This bracket holds the pivot of a sprung arm that carries one driven wheel of a 170 kg vehicle; it stands on a 5 mm base plate that can be reached from below. The pivot is a 16 mm pin lying across the vehicle, 17 mm above the plate; the arm on it is 40 mm thick with a 1 mm bush flange on each side, has a nose that reaches 16.2 mm round the pin's axis, swings 2.2 degrees each way and leaves toward the rear, where the wheel touches the floor 255 mm behind the pin. The wheel brings up to 246 N forward, 192 N aft and 216 N sideways at the floor, the arm's spring presses the pin down with about 300 N, the side skirt stands 73 mm outboard of the arm's middle, and 300 brackets a year are needed.

The sideways force decides the bracket. It twists the arm about the vertical with 216 x 0.255 = 55 N m, so the pin needs an ear on each side of the arm, and the bracket must not turn on its plate.

I saw it from 6061 bar and mill one jaw, 42.4 mm wide, which leaves the bush flanges 0.2 mm a side. The ears are 13.8 mm thick. The jaw's back lies 21 mm from the pin, clear of the swinging nose, and a 16 mm web behind it joins the ears.

Both pin holes are reamed in line. Two 6 mm dowels, 56 mm apart and 17 mm ahead of the pin, set the bracket square and take the twist at 216 x 272 / 56 = 1,050 N each. Four M6 threads in the underside, 14 mm deep, hold it from below. At 35 mm high it keeps 10 mm of metal over the pin hole.

CAD program (FreeCAD, mm):

```python
"""Pivot bracket. It holds both ends of the pivot pin, in holes reamed in line; two dowels set it square on the base plate."""

import FreeCAD as App
import Part
from FreeCAD import Vector

X = Vector(1, 0, 0)
Z = Vector(0, 0, 1)
SIDES = (-1, 1)
PITCH = {3: 0.5, 4: 0.7, 5: 0.8, 6: 1, 8: 1.25, 10: 1.5}
BASE_Z, BASE_T = 30, 5
FLOOR = BASE_Z + BASE_T
PIVOT = (-255, 52)  # far ahead and low, so that driving and braking change a wheel's load by only a fifth of their force
ARM_T = 40
BUSH_FLANGE = 1
PIN_D = 16
END_PLAY = 0.2
BRACKET_W, BRACKET_Y, BRACKET_H, BRACKET_BACK = 70, (-37, 27), 35, -21  # from the pivot
JAW = ARM_T + 2 * (BUSH_FLANGE + END_PLAY)
BRACKET_SCREWS, BRACKET_DOWELS = ([(s * (BRACKET_W + JAW) / 4, y, 0) for s in SIDES for y in ys] for ys in ((-29, 19), (-17,)))
END_TAP = 14


def block(x0, x1, y0, y1, z0, z1):
    return Part.makeBox(x1 - x0, y1 - y0, z1 - z0, Vector(x0, y0, z0))


def holes(shape, d, spots, way, depth):
    for spot in spots:
        shape = shape.cut(Part.makeCylinder(d / 2, depth, Vector(*spot), way))
    return shape


def blind_taps(shape, d, spots, way, depth):
    """Threads of that depth, drilled three pitches deeper."""
    shape = holes(shape, d, spots, way, depth)
    return holes(shape, round(d - PITCH[d], 1), spots, way, depth + 3 * PITCH[d])


p = block(-BRACKET_W / 2, BRACKET_W / 2, *BRACKET_Y, 0, BRACKET_H)
p = p.cut(block(-JAW / 2, JAW / 2, BRACKET_BACK, BRACKET_Y[1], 0, BRACKET_H))
p = holes(p, PIN_D, [(-BRACKET_W / 2, 0, PIVOT[1] - FLOOR)], X, BRACKET_W)
p = holes(p, 6, BRACKET_DOWELS, Z, BRACKET_H)
p = blind_taps(p, 6, BRACKET_SCREWS, Z, END_TAP)

result = p
Part.show(result)
```
